In an excavator grab, a cylinder swings a pair of rocker plates, and these push the link that closes the jaw. Design the plate; both are the same. Datum: the rocker's own pivot, y rearward, z up, at mid-travel.

- Three 60 mm pins: pivot (0, 0), link (32, 197), cylinder rod (5, 290).
- Each pin is kept by a plate with an M10 bolt, 46 mm from its axis.
- Forces on the pair: 237 kN at the rod, 373 kN at the link.
- Travel: 36° forward, 44° back. At the forward end the plate must clear a tube, 100 mm in diameter, which turns in place with the jaw at (−82, 81). At the back end it must clear a fixed beam, whose front face stands at y = 253 and whose top is at z = 136.
- Dirt, shock loads, no bushes in this part.
- Yearly need: 300.

The plate is a beam held at its ends and loaded at the link's pin, so it must be deepest there. The tube sets the front edge: a hollow of R52.5 wraps round it at full travel with about 2 mm to spare. That leaves only 15 mm between hollow and link bore, so I put the depth on the other side, where the back edge stands 86 mm from the pin's axis. At the back end of the travel this edge passes the beam with about 6 mm to spare.

Each plate bends under 118.5 kN × 97 mm = 11.5 kN·m. On the narrowest section through the bore, about 32,000 mm³, that is 360 MPa. S355 would be at its yield, so I use 20 mm wear plate of 450 HB. It also bears the pins directly, at up to 187,000/(60 × 20) = 156 MPa.

The outline and its hollow are laser cut. The three bores are then finished in one set-up, so that the pins stand parallel, and the three M10 holes are tapped. Chamfers of 1 mm lead the pins in.

CAD program (OpenSCAD, mm):

```openscad
// Rocker, drawn in side view: x is rearward, y is up. The origin is the axis of the 100 mm tube, so the rocker's own pivot, the brief's datum, lies at D.

$fn = 180;
eps = 0.01;

C = [114, 116];  // link on rockers
D = [82, -81];  // rockers on frame
F = [87, 209];  // rod on rockers
PIN_D = 60;
LEAD = 1;  // lead-in chamfer of bores
ROCKER_T = 20;
ROCKER = [[85, -79, 53], [165, 75, 74], [75, 212, 53], [72, 121, 35], [64, 32, -52.5], [72, -70, 44]];  // a lever, deepest at the link's pin
FLAG_ARM = 46;
FLAG_BOLT = 10;

function polar(centre, length, degrees) =
    [centre[0] + length * cos(degrees), centre[1] + length * sin(degrees)];

// The heading of the straight from one round to the next.
function heading(a, b) =
    atan2(b[1] - a[1], b[0] - a[0])
    - asin((b[2] - a[2]) / norm([b[0] - a[0], b[1] - a[1]]));

// The angle from 0 to 360.
function turn(degrees) = (degrees % 360 + 360) % 360;

// The points of one round, between the straights before and after it; a negative radius runs clockwise.
function round_points(station, before, after) =
    let (
        way = sign(station[2]),
        sweep = way * turn(way * (after - before)),
        steps = max(1, ceil(abs(sweep) / 360 * $fn))
    )
    [for (k = [0:steps]) polar(station, station[2], before - 90 + sweep * k / steps)];

// A face whose edge runs anticlockwise round rounds, with straights between them.
module outline(stations) {
    n = len(stations);
    headings = [for (i = [0:n - 1]) heading(stations[i], stations[(i + 1) % n])];
    polygon([
        for (i = [0:n - 1])
            each round_points(stations[i], headings[(i + n - 1) % n], headings[i])
    ]);
}

module pin_bore() {
    translate([0, 0, -eps])
        cylinder(d = PIN_D, h = ROCKER_T + 2 * eps);
    translate([0, 0, ROCKER_T - LEAD])
        cylinder(r1 = PIN_D / 2, r2 = PIN_D / 2 + LEAD + eps, h = LEAD + eps);
}

ROCKER_PINS = [C, D, F];
FLAG_TURN = [170, 10, -20];  // at C, D and F
ROCKER_BOLTS = [for (i = [0:2]) polar(ROCKER_PINS[i], FLAG_ARM, FLAG_TURN[i])];

difference() {
    linear_extrude(ROCKER_T)
        outline(ROCKER);
    for (at = ROCKER_PINS)
        translate(at)
            pin_bore();
    for (at = ROCKER_BOLTS)
        translate([at[0], at[1], -eps])
            cylinder(d = FLAG_BOLT, h = ROCKER_T + 2 * eps);
}
```
